This body links a robot's fork to its rolling forearm. Datum: elbow axis; x along the forearm, y toward the far cheek, z up. Cheek faces: y ±70.5.

- Near side: reducer body 86, output face y −45, spigot 66, eight M6 on a 46 circle; seal 100 outside, 7 wide.
- Far side: bearing 78 outside, 10 wide, ending at y 68. Cables enter through it.
- Front: roll axis at z 40. Hollow reducer, back at x 79.5, pilot 54, eight M4 on a 63 circle, flange 90; seal 100 × 7. The forearm turns from x 107.5.
- Inside: the roll motor, 40 mm frame, 51.2 below the roll axis, with its belt; both serviced from behind. An earth wire ends on an M4 screw at the back.
- M12 stop screw at x 81.2, z 11.4, on a face at y 65: 2.5 kN.

Elbow torque peaks at 204 N m. A hoist lifts the 55 kg arm here by an M8 eye bolt. Splashes; 300 a year.

Two crossing drives and a cable room call for a hollow, rounded body. At 300 a year that means a cored sand casting in A356, with 6 mm walls, milled at its seats. The wall thins to 4 mm where the underside slopes up to the bulkhead, which sand still casts; the near flank above the elbow reducer is about 15 mm thick and needs a riser.

The hub is 136 mm wide and clears each cheek by 2.5 mm. A closed web, 10 mm thick, carries the elbow reducer's output and parts its pocket from the cable room. Peak torque gives 204 / 0.023 / 8 = 1.1 kN per screw; at 9 kN preload and 0.15 friction each holds 1.35 kN.

At the front a bulkhead, 13.5 mm thick at its screws, carries the roll reducer. Its screws enter from inside, and three threads take posts for the motor. The back is open, with a milled face at x −50 for a cap, so motor and belt come out that way.

The stop screw has its own boss with a 19 mm thread. A second boss on top is tapped M8, 17 mm deep, for the 540 N lift.

CAD program (CadQuery, mm):

```python
"""Elbow housing. J3 is the elbow axis, J4 the roll axis."""

import math
import cadquery as cq

J4_RISE = 40  # J3 to the forearm's axis
STOCK = 2.5  # on the machined faces of castings
DRAFT = math.tan(math.radians(1.1))  # the casting is parted at y = 0
PITCH = {4: 0.7, 8: 1.25, 12: 1.75}  # ISO 261 coarse
CLEAR = {4: 4.5, 6: 6.6}  # ISO 273 medium
HEAD = {12: 18}  # ISO 4762
LEAD_IN = 0.5
FIT = 0.02  # the play of a spigot, shaft or bearing ring that slides into its seat
DRILL_POINT = math.tan(math.radians(20))
J4_GEAR = {"flange": 90, "pilot": 54, "fixed": (63, 8)}  # screws: circle, count
J3_GEAR = {"flange_to": 10, "body": 86, "length": 46, "out": 66, "output": (46, 8)}
BEARINGS = {"6812": (60, 78, 10)}  # bore, outside, width
SEALS = {"J3": (86, 100, 7), "J4": (90, 100, 7)}  # shaft, seat, width
BUMPER_WALL, STOP_SCREW, STOP_SEAT = 4, 12, 65  # the elbow's stop: a collar on the head of a screw, which stands on a face at this y
BUMPER_D = HEAD[STOP_SCREW] + 2 * BUMPER_WALL

PLANES = {"X": ("YZ", 1), "Y": ("XZ", -1), "Z": ("XY", 1)}


def ring(d, count, first=0, about=(0, 0)):
    return [(about[0] + d / 2 * math.cos(a), about[1] + d / 2 * math.sin(a)) for a in (math.radians(first + 360 * k / count) for k in range(count))]


def outward(side):
    return 1 if side[0] == "+" else -1


def prism(circles, a, b):
    """The outline of a belt round circles of (y, z, radius), carried along X."""

    def rim(circle, angle):
        return (circle[0] + circle[2] * math.cos(angle), circle[1] + circle[2] * math.sin(angle))

    following = circles[1:] + circles[:1]
    normals = []
    for p, q in zip(circles, following):
        gap, heading = math.dist(p[:2], q[:2]), math.atan2(q[1] - p[1], q[0] - p[0])
        normals.append(heading - math.acos((p[2] - q[2]) / gap))
    outline = cq.Workplane("YZ", origin=(a, 0, 0)).moveTo(*rim(circles[0], normals[0]))
    for circle, n0, n1 in zip(following, normals, normals[1:] + normals[:1]):
        middle = n0 + (n1 - n0) % math.tau / 2
        outline = outline.lineTo(*rim(circle, n0)).threePointArc(rim(circle, middle), rim(circle, n1))
    return outline.close().extrude(b - a)


def drafted(back, front):
    """A block between two x that is drawn both ways from its middle."""
    lean = 75 * DRAFT
    points = [(back + lean, -75), (front - lean, -75), (front, 0), (front - lean, 75), (back + lean, 75), (back, 0)]
    return cq.Workplane("XY", origin=(0, 0, -90)).polyline(points).close().extrude(220)


def spun(axis, profile, at=((0, 0),)):
    """Bodies of revolution from a closed profile of (radius, level), one at each place."""
    plane, sign = PLANES[axis]
    body = (
        cq.Workplane("XZ")
        .polyline([(r, sign * level) for r, level in profile])
        .close()
        .revolve(360, (0, 0, 0), (0, 1, 0))
        .rotate((0, 0, 0), (0, 0, 1), 97)
        .val()
    )
    return cq.Workplane(plane).pushPoints(list(at)).eachpoint(lambda loc: body.moved(loc), True)


def rod(axis, d, a, b, at=((0, 0),), taper=0):
    return spun(axis, [(0, a), (d / 2, a), (d / 2 - taper, b), (0, b)], at)


def blend(a, b, radius):
    """Joins two bodies and rounds the edges along which their skins meet."""
    body = a.union(b, clean=False).solids().val()
    skins = [cq.Compound.makeCompound(shape.val().Faces()) for shape in (a, b)]
    edges = []
    for edge in body.Edges():
        middle = cq.Vertex.makeVertex(*edge.positionAt(0.5).toTuple())
        if all(skin.distance(middle) < 0.01 for skin in skins):
            edges.append(edge)
    return cq.Workplane(obj=body.fillet(radius, edges))


def even(rows, count):
    """Rows at even steps, on curves that pass through the given ones and never overshoot them."""
    steps = [b[0] - a[0] for a, b in zip(rows, rows[1:])]
    rates = [[(v - u) / h for u, v in zip(a, b)] for a, b, h in zip(rows, rows[1:], steps)]
    slopes = [rates[0], *([2 * p * q / (p + q) if p * q > 0 else 0 for p, q in zip(a, b)] for a, b in zip(rates, rates[1:])), rates[-1]]
    for i in range(count):
        s = rows[0][0] + i * sum(steps) / (count - 1)
        k = min(sum(r[0] <= s for r in rows), len(steps)) - 1
        t, h = (s - rows[k][0]) / steps[k], steps[k]
        yield [(1 + 2 * t) * (1 - t) ** 2 * a + t * (1 - t) ** 2 * h * p + t * t * (3 - 2 * t) * b + t * t * (t - 1) * h * q for a, b, p, q in zip(rows[k], rows[k + 1], slopes[k], slopes[k + 1])]


def flow(rows, wall=0, count=12, spots=20):
    """A smooth body along X through rows (level, from, to, near, far, fullness): from and to lie across it in side view,
    near and far along Y. Fullness 2 is an ellipse and 6 nearly square. With wall, the room inside."""
    sections = []
    for level, a, b, near, far, n in even(rows, count):
        middle, half, edges = (a + b) / 2, (b - a) / 2 - wall, []
        for high in (near + wall, far - wall):
            lean = abs(high) * DRAFT * min(max(n - 2, 0), 1.2)
            fine = []
            for k in range(401):
                t = k * math.pi / 400
                rise = math.sin(t) ** (2 / n) if 0 < k < 400 else 0
                across = math.copysign(abs(math.cos(t)) ** (2 / n), math.cos(t))
                fine.append(cq.Vector(level, high * rise, middle + (half - lean * rise) * across))
            run = [0]
            for p, q in zip(fine, fine[1:]):
                run.append(run[-1] + (q - p).Length)
            points = [fine[0]]
            for k in range(1, spots):
                s = run[-1] * k / spots
                i = sum(r <= s for r in run) - 1
                points.append(fine[i] + (fine[i + 1] - fine[i]) * ((s - run[i]) / (run[i + 1] - run[i])))
            points.append(fine[-1])
            ends = [cq.Vector(0, k * high, -lean).normalized() * (run[-1] / spots) for k in (1, -1)]
            edges.append(cq.Edge.makeSpline(points, tangents=ends, parameters=list(range(spots + 1)), scale=False))
        sections.append(cq.Wire.assembleEdges(edges))
    return cq.Workplane(obj=cq.Solid.makeLoft(sections))


def seat(side, top, floor, d, at=((0, 0),)):
    """A bore with a lead-in: bored to H7 up to 100 across, milled round if larger."""
    out, r = outward(side), d / 2
    mouth = top + out * 0.01
    return spun(side[1], [(0, mouth), (r + LEAD_IN + 0.01, mouth), (r, top - out * LEAD_IN), (r, floor), (0, floor)], at)


def drilled(side, top, floor, d, at):
    out, r = outward(side), d / 2
    mouth = top + out * 0.01
    return spun(side[1], [(0, mouth), (r, mouth), (r, floor), (0, floor - out * r * DRILL_POINT)], at)


def tapped(side, top, depth, m, at, through=False):
    """Threaded to depth, or right through a wall of that depth; the core hole goes two pitches further."""
    out, r = outward(side), m / 2
    mouth, floor = top + out * 0.01, top - out * (depth + through * 2.2 * PITCH[m])
    core, further = r - PITCH[m] / 2, 2 * PITCH[m]
    return spun(side[1], [(0, mouth), (r, mouth), (r, floor), (core, floor), (core, floor - out * further), (0, floor - out * (further + core * DRILL_POINT))], at)


def zero_notch(floor, inner, width):
    """Both links of an axis have one. A key laid across the two finds the motor's turn, and the encoder's stored offset does the rest."""
    return floor.center(inner + 0.75 * width + 1, 0).slot2D(1.5 * width + 2, width).extrude(3.01)


FORK_SEAT = 81
J3_STOP_R = 82
J3_STOP_ANGLE = 8
J3_NOTCH_R, J3_NOTCH_WIDTH = 60, 10
J3_SEAT_TOP = FORK_SEAT + J3_GEAR["flange_to"]
J4_AT = (0, J4_RISE)
ELBOW_HALF, ELBOW_HUB_R, ELBOW_BACK, ELBOW_FRONT, ELBOW_WALL = 68, 64, -50, 106.5, 6
ELBOW_ROWS = [(-58, -47, 91, -55, 55, 3.2), (-22, -58, 97, -60, 60, 3.1), (15, -61, 99, -63, 63, 2.9), (52, -57, 98, -61, 61, 2.6), (80, -30, 96.5, -58, 58, 2.15), (98, -16.5, 96, -56, 56, 2), (113, -16, 96, -56, 56, 2)]
ELBOW_OPENING = [(-23, -20, 16), (23, -20, 16), (10, 49, 32), (-10, 49, 32)]
ELBOW_CAP_SCREWS = [(-43, -27.5), (43, -27.5), (43, 67), (-43, 67)]
J3_OUTPUT = -J3_SEAT_TOP + J3_GEAR["length"]
J3_WEB, J3_WEB_D, ELBOW_ROOM_FROM = J3_OUTPUT + 10, 65, J3_OUTPUT + 4
J4_FIXED, BULKHEAD = 79.5, 66  # along x
J4_POSTS = [(32.3, J4_RISE + 13.4), (-32.3, J4_RISE + 13.4), (32.3, J4_RISE - 13.4)]  # between the reducer's screws, clear of the J3 web
J4_SCREWS = ring(*J4_GEAR["fixed"], 0, J4_AT)
J4_NOTCH_R = 53
LIFT_BOSS_AT, LIFT_BOSS_D, LIFT_BOSS_TOP = (73, 0), 22, 101  # for an M8 eye bolt to DIN 580: collar 20, shank 13
ELBOW_EARTH_AT = (-12.5, 72)
J3_BUMPER_AT = ring(2 * J3_STOP_R, 1, J3_STOP_ANGLE)[0]


def elbow_housing_outer():
    half = ELBOW_HALF + STOCK
    body = flow(ELBOW_ROWS).intersect(drafted(ELBOW_BACK - 7.5, 130))
    hub = spun("Y", [(0, -half), (ELBOW_HUB_R, -half), (ELBOW_HUB_R + half * DRAFT, 0), (ELBOW_HUB_R, half), (0, half)])
    r, lean = ELBOW_HUB_R + 8, 75 * DRAFT
    ends = drafted(ELBOW_BACK - 4, ELBOW_FRONT + 4).union(
        spun("Y", [(0, -75), (r - lean, -75), (r, 0), (r - lean, 75), (0, 75)]), clean=False
    )
    return (
        blend(body, hub, 6)
        .intersect(ends)
        .union(rod("Z", LIFT_BOSS_D + 1, 85, LIFT_BOSS_TOP + 2, [LIFT_BOSS_AT], 0.6), clean=False)
        .union(rod("Y", BUMPER_D + 5, 35, STOP_SEAT + STOCK, [J3_BUMPER_AT], 2), clean=False)
    )


def elbow_housing_room():
    """The room inside with its openings."""
    block = (
        cq.Workplane("XY", origin=(ELBOW_BACK + 11, ELBOW_ROOM_FROM, -90))
        .box(BULKHEAD - STOCK - ELBOW_BACK - 11, 54 - ELBOW_ROOM_FROM, 210, centered=False)
        .edges("|Z")
        .fillet(4)
    )
    room = flow(ELBOW_ROWS, ELBOW_WALL).intersect(block).cut(rod("Y", J3_WEB_D, J3_OUTPUT, J3_WEB + STOCK))
    r = J4_GEAR["pilot"] / 2 - STOCK
    front = spun("X", [(0, 50), (r, 50), (r, J4_FIXED + STOCK), (44.5, J4_FIXED + STOCK), (44.5, 140), (0, 140)], [J4_AT])
    back = prism(ELBOW_OPENING, -95, ELBOW_BACK + 14).cut(
        prism([(*ELBOW_EARTH_AT, 6), (ELBOW_EARTH_AT[0], 85, 8)], ELBOW_BACK - STOCK, 0)
    )
    return room.union(front, clean=False).union(back, clean=False).union(rod("Y", 66, 30, 100), clean=False)


ELBOW_HOUSING_CUTS = [
    # far hub
    rod("Y", 2000, ELBOW_HALF, ELBOW_HALF + 3),
    # J3 support bearing and its shoulder
    seat("+Y", ELBOW_HALF, ELBOW_HALF - BEARINGS["6812"][2], BEARINGS["6812"][1] + FIT),
    rod("Y", 72, 42, ELBOW_HALF),
    # inside of the J3 web
    rod("Y", 59, J3_WEB, J3_WEB + 3),
    # seat of the bumper and stop screw
    rod("Y", BUMPER_D + 4, STOP_SEAT, ELBOW_HALF + 1, [J3_BUMPER_AT]),
    tapped("+Y", STOP_SEAT, 19, STOP_SCREW, [J3_BUMPER_AT]),
    # near hub
    rod("Y", 2000, -ELBOW_HALF - 3, -ELBOW_HALF),
    # J3 seal
    seat("-Y", -ELBOW_HALF, SEALS["J3"][2] - ELBOW_HALF, SEALS["J3"][1]),
    # room for the reducer
    rod("Y", J3_GEAR["body"] + 4, -ELBOW_HALF, J3_OUTPUT - 2),
    # J3 output and its screws
    seat("-Y", J3_OUTPUT - 2, J3_OUTPUT, J3_GEAR["out"]),
    drilled("-Y", J3_OUTPUT, J3_WEB + 1, CLEAR[6], ring(*J3_GEAR["output"], 22.5)),
    zero_notch(cq.Workplane("XZ", origin=(0, 3 - ELBOW_HALF, 0)), J3_NOTCH_R, J3_NOTCH_WIDTH),
    # front
    rod("X", 2000, ELBOW_FRONT, ELBOW_FRONT + 5),
    zero_notch(cq.Workplane("YZ", origin=(ELBOW_FRONT - 3, 0, J4_RISE)), J4_NOTCH_R, 6),
    # room for the J4 reducer
    rod("X", J4_GEAR["flange"] + 4, J4_FIXED, ELBOW_FRONT + 1, [J4_AT]),
    # J4 seal
    seat("+X", ELBOW_FRONT, ELBOW_FRONT - SEALS["J4"][2], SEALS["J4"][1], [J4_AT]),
    # J4 reducer and its screws
    seat("+X", J4_FIXED, BULKHEAD - 3, J4_GEAR["pilot"], [J4_AT]),
    drilled("+X", J4_FIXED, BULKHEAD - 3, CLEAR[4], J4_SCREWS),
    # motor posts
    tapped("+X", J4_FIXED, J4_FIXED - BULKHEAD, 4, J4_POSTS, True),
    # face for the cap
    cq.Workplane("YZ", origin=(ELBOW_BACK, 0, 20)).rect(114, 180).extrude(-(ELBOW_HUB_R + 2 + ELBOW_BACK)),
    # seats of screws and posts
    rod("X", 11, BULKHEAD - 3, BULKHEAD, J4_SCREWS + J4_POSTS),
    # cap and earth
    tapped("-X", ELBOW_BACK, 7.8, 4, [*ELBOW_CAP_SCREWS, ELBOW_EARTH_AT]),
    # lifting boss and lifting eye
    rod("Z", 2000, LIFT_BOSS_TOP, LIFT_BOSS_TOP + 3),
    tapped("+Z", LIFT_BOSS_TOP, 17, 8, [LIFT_BOSS_AT]),
]

# a closed web parts the room inside from the pocket of the J3 reducer
housing = (
    elbow_housing_outer()
    .cut(elbow_housing_room(), clean=False)
    .cut(rod("Y", J3_GEAR["body"] - 1, -100, J3_OUTPUT - 4.5), clean=False)
)
for tool in ELBOW_HOUSING_CUTS:
    housing = housing.cut(tool, clean=False)

result = housing
```
